Design the earthed carrier of an ion source's grid stack. Heights run forward from its seat on the frame (366 mm bore); angles step by 45°.

- Frame: M4 screws, 380 mm circle, from 0°, heads 7 x 4 mm. Three guide pins are pressed into your rim, 8 mm, 386 mm circle, 120° apart from 33.75°. A shroud of 407 mm bore surrounds the rim up to +5.
- Cover: 264 mm opening, rear face at +6, M6 screws, 306 mm circle, from 22.5°. The frame's M4 screws go in through its 8 mm holes, where their heads may end. Handle screw heads, 8.5 x 5 mm, hang behind it at x ±53, y ±176 mm.
- Stack: pushes on your rear at -10 through 6 mm balls, 290 mm circle, from 22.5°. M4 screws at 1,200 V pull it up from 0°, 170 N each, in ceramic bushes (spigot 7.6 x 3.5, head 14 x 3 mm) that slide 0.6 mm outward; screw ends reach +3.
- The stack's front ring, 262 mm bore, ends at -13.3. It and the grid on its rear, at -19.3, stand at -180 V. Sputtered metal must not reach the balls.

Beam: 220 mm. 40 a year.

Balls and stack screws share one circle, so the pull closes over short spans and hardly bends the plate. That allows a hub 16 thick, 322 across, and a rim only 6 thick, 405 across, which rests on the frame and saves weight.

Each live nut sits in a well 17 wide and 12.5 deep, under the cover. The 3.5 left below takes the bush's spigot in a 9.5 hole, which gives 0.95 to slide. The balls rest in radial seats 5 wide and 2 deep, with round ends as the cutter leaves them.

At the bore a thin lip reaches 7.5 behind the hub, into the front ring's bore, and hides the balls from sputtered metal. The bore widens from 252 to 264 toward the front, clear of the beam.

The rim has counterbores for the M4 heads, 10 mm holes for the handle screws' heads and seats for the pins. I turn it from a forged 304L ring, stress-relieve it, mill it and polish it.

The model, in build123d:

```python
"""Optics plate. z runs forward from the hub's rear face, 10 behind the seat on the frame."""

from math import cos, radians, sin
from build123d import *

CLEAR = {4: 4.5, 5: 5.5, 6: 6.6}  # clearance holes
STATIONS = 8  # frame screws, cover screws, stack screws and balls, of each
BETWEEN = 180 / STATIONS
OPENING_D = 264
COVER_SCREW_R, MOUNT_SCREW_R, MOUNT_BORE_D = 153, 190, 8
HANDLE_SPAN = 106
HANDLE_Y = 176
HANDLE_HEAD_ROOM = 10
STACK_R = 145
SLOT_TRAVEL = 2
SUPPORT_SEAT_D, SUPPORT_SEAT_H = 5, 2
PLATE_D, PLATE_T, PLATE_RIM_T, PLATE_HUB_D, PLATE_CHAMFER = 405, 16, 6, 322, 1.5
LIP_BORE, LIP_T, LIP_H = 252, 2.5, 7.5  # the lip at the bore; it shades the balls from sputtered metal
NUT_WELL_D = 17
NUT_WELL_H = 12.5
MOUNT_BORE_H = 3
STACK_HOLE_D = 9.5  # the ceramic bushes slide in these as the hot stack grows
GUIDES = 3
GUIDE_R = 193
GUIDE_SEAT_D = 8


def angles(count, start=0):
    return [start + 360 * i / count for i in range(count)]


def circle(radius, count, start=0):
    return [(radius * cos(radians(a)), radius * sin(radians(a))) for a in angles(count, start)]


COVER_SCREWS = circle(COVER_SCREW_R, STATIONS, BETWEEN)
MOUNT_SCREWS = circle(MOUNT_SCREW_R, STATIONS)
HANDLE_FEET = [(x * HANDLE_SPAN / 2, y * HANDLE_Y) for y in (1, -1) for x in (y, -y)]
STACK_SCREWS = circle(STACK_R, STATIONS)
SUPPORT_BALLS = circle(STACK_R, STATIONS, BETWEEN)
GUIDE_PINS = circle(GUIDE_R, GUIDES, 1.5 * BETWEEN)


def spokes(points, z=0):
    """A place at each point, with its x pointing away from the axis."""
    return [Plane((x, y, z), x_dir=(x, y, 0), z_dir=(0, 0, 1)).location for x, y in points]


def level(points, z):
    return [Pos(x, y, z) for x, y in points]


def turned(profile):
    with BuildPart() as blank:
        with BuildSketch(Plane.XZ):
            Polygon(*profile, align=None)
        revolve(axis=Axis.Z)
    return blank.part


PLATE_RIM_AT = PLATE_T - PLATE_RIM_T
PLATE_INSIDE = [(LIP_BORE / 2, -LIP_H), (OPENING_D / 2, PLATE_T)]
PLATE_OUTSIDE = [
    (LIP_BORE / 2 + LIP_T, -LIP_H), (LIP_BORE / 2 + LIP_T, -LIP_H / 2), (LIP_BORE / 2 + LIP_T + LIP_H / 2, 0), (PLATE_HUB_D / 2, 0),
    (PLATE_HUB_D / 2, PLATE_RIM_AT), (PLATE_D / 2 - PLATE_CHAMFER, PLATE_RIM_AT), (PLATE_D / 2, PLATE_RIM_AT + PLATE_CHAMFER), (PLATE_D / 2, PLATE_T),
]

with BuildPart() as plate:
    add(turned(PLATE_OUTSIDE + PLATE_INSIDE[::-1]))
    with Locations(level(STACK_SCREWS, PLATE_T)):
        CounterBoreHole(STACK_HOLE_D / 2, NUT_WELL_D / 2, NUT_WELL_H)
    with Locations(level(MOUNT_SCREWS, PLATE_T)):
        CounterBoreHole(CLEAR[4] / 2, MOUNT_BORE_D / 2, MOUNT_BORE_H)
    with Locations(COVER_SCREWS):
        Hole(6 / 2)  # M6
    for diameter, points in ((HANDLE_HEAD_ROOM, HANDLE_FEET), (GUIDE_SEAT_D, GUIDE_PINS)):
        with Locations(points):
            Hole(diameter / 2)
    with BuildSketch():
        with Locations(spokes(SUPPORT_BALLS)):
            SlotCenterToCenter(SLOT_TRAVEL, SUPPORT_SEAT_D)
    extrude(amount=SUPPORT_SEAT_H, mode=Mode.SUBTRACT)

result = plate.part
```
